A quadcopter's highest deck carries the lidar's tower and the data radio. It also has to cool the radio, in air of up to 40 °C. Positions are from the aircraft's centre, y forward.

- Posts below: M3 at (±35, ±50). The rear pair also holds an antenna bracket on top.
- Tower: 68 x 82 mm, threaded from below with M3 at (±29, ±36.5), with 2.8 mm pegs at (29, 30) and (−29, −30). With the lidar and added instruments it comes to about 0.6 kg.
- Radio: flat metal underside 44 x 26 mm, centred at (0, −24), with M3 threads at ±10 mm both ways. It gives off about 5 W.
- The computer's 30 mm fan, below at (0, 15), draws its air from above.
- The stand's M3 screws, below at (±39.4, ±34.7), are turned from above. Their straight driver needs a clear way 6 mm across.

Make 100 a year.

Cooling the radio makes this deck metal: the radio's flat base spreads its 5 W into the whole sheet. The estimated rise is 25 K, to be tested.

Every screw here ends in a thread of its neighbour, so no nuts have to be pressed in and the harder 7075-T6 can be used. It is milled at 2 mm. The tower's screws lie only 15 mm from the posts, so its weight reaches them over a short span of sheet.

The deck measures 80 x 110 mm with 5 mm corners. The sides are hollowed 3 mm and the ends 12 mm. A 28 mm hole at (0, 15) feeds the fan, and round notches in the sides pass the driver. The pegs get 3.2 mm holes, which place the tower before its screws go in.

The model, in CadQuery:

```python
"""Top deck. Carries the lidar's mount close to the posts, and is the radio's heat sink."""

import math
import cadquery as cq

CORNERS = [(-1, -1), (1, -1), (1, 1), (-1, 1)]  # rear left, rear right, front right, front left
SIDES = (-1, 1)
M3_CLOSE = 3.2
HOLE_LEAD_IN = 0.3
DRIVER_ROOM = 6
ROTOR_X = 125
ROTOR_Y = 110  # half the fore-and-aft spacing
ARM_ANGLE = math.degrees(math.atan2(ROTOR_Y, ROTOR_X))
ARM_ANGLES = [180 + ARM_ANGLE, -ARM_ANGLE, ARM_ANGLE, 180 - ARM_ANGLE]
DECK_T = 2
STAND_SCREW = 52.5
POST_X, POST_Y = 35, 50
DECK_W, DECK_L, DECK_R = 80, 110, 5
BLEND_R = 6
FAN_D = 30
FAN_Y = 15
RADIO_Y = -24
RADIO_PITCH = 20
MOUNT_HOLES = (58, 73)
MOUNT_PEG = (29, 30)
PEG_HOLE = 3.2


def polar(radius, angle):
    return radius * math.cos(math.radians(angle)), radius * math.sin(math.radians(angle))


def on_arms(*stations):
    return [polar(station, angle) for angle in ARM_ANGLES for station in stations]


def square(width, length, y=0):
    return [(sx * width / 2, y + sy * length / 2) for sx, sy in CORNERS]


POSTS = square(2 * POST_X, 2 * POST_Y)
MOUNT_PEGS = [(side * MOUNT_PEG[0], side * MOUNT_PEG[1]) for side in SIDES]
RADIO_SCREWS = square(RADIO_PITCH, RADIO_PITCH, RADIO_Y)


def led_in_hole(d, thickness):
    """A through hole from z = 0 up, chamfered at both mouths."""
    bore, mouth = d / 2, d / 2 + HOLE_LEAD_IN
    return (
        cq.Workplane("XZ")
        .polyline([(0, 0), (mouth, 0), (bore, HOLE_LEAD_IN), (bore, thickness - HOLE_LEAD_IN), (mouth, thickness), (0, thickness)])
        .close()
        .revolve(360, (0, 0), (0, 1))
        .val()
    )


def waisted(width, length, corner, side_waist, end_waist):
    """A plate with hollow sides and ends; a waist is (chord, depth)."""
    side_chord, side_depth = side_waist
    end_chord, end_depth = end_waist
    side_r = side_chord ** 2 / (8 * side_depth) + side_depth / 2
    end_r = end_chord ** 2 / (8 * end_depth) + end_depth / 2
    waist_ends = square(width, side_chord) + square(end_chord, length)
    return (
        cq.Workplane("XY")
        .box(width, length, DECK_T, centered=(True, True, False))
        .edges("|Z")
        .fillet(corner)
        .pushPoints([(side * (width / 2 - side_depth + side_r), 0) for side in SIDES])
        .circle(side_r)
        .cutThruAll()
        .pushPoints([(0, side * (length / 2 - end_depth + end_r)) for side in SIDES])
        .circle(end_r)
        .cutThruAll()
        .edges("|Z")
        .filter(lambda e: min(math.dist((e.Center().x, e.Center().y), p) for p in waist_ends) < 0.01)
        .fillet(BLEND_R)
    )


def notched(plate):
    """Notched over the stand's screws, so that a straight driver reaches them from above."""
    screws = on_arms(STAND_SCREW)
    inner_x = screws[2][0] - DRIVER_ROOM / 2
    return (
        plate.pushPoints(screws)
        .circle(DRIVER_ROOM / 2)
        .cutThruAll()
        .edges("|Z")
        .filter(
            lambda e: min(math.dist((e.Center().x, e.Center().y), screw) for screw in screws) < DRIVER_ROOM / 2 + 0.01
            and abs(e.Center().x) > inner_x + 0.01
        )
        .fillet(1)
    )


hole, peg_hole = led_in_hole(M3_CLOSE, DECK_T), led_in_hole(PEG_HOLE, DECK_T)
deck = notched(waisted(DECK_W, DECK_L, DECK_R, (80, 3), (48, 12)))
deck = deck.pushPoints([(0, FAN_Y)]).circle(FAN_D / 2 - 1).cutThruAll()  # the fan's inlet
for x, y in POSTS + square(*MOUNT_HOLES) + RADIO_SCREWS:
    deck = deck.cut(cq.Workplane(obj=hole.translate(cq.Vector(x, y, 0))))
for x, y in MOUNT_PEGS:
    deck = deck.cut(cq.Workplane(obj=peg_hole.translate(cq.Vector(x, y, 0))))

result = deck
```
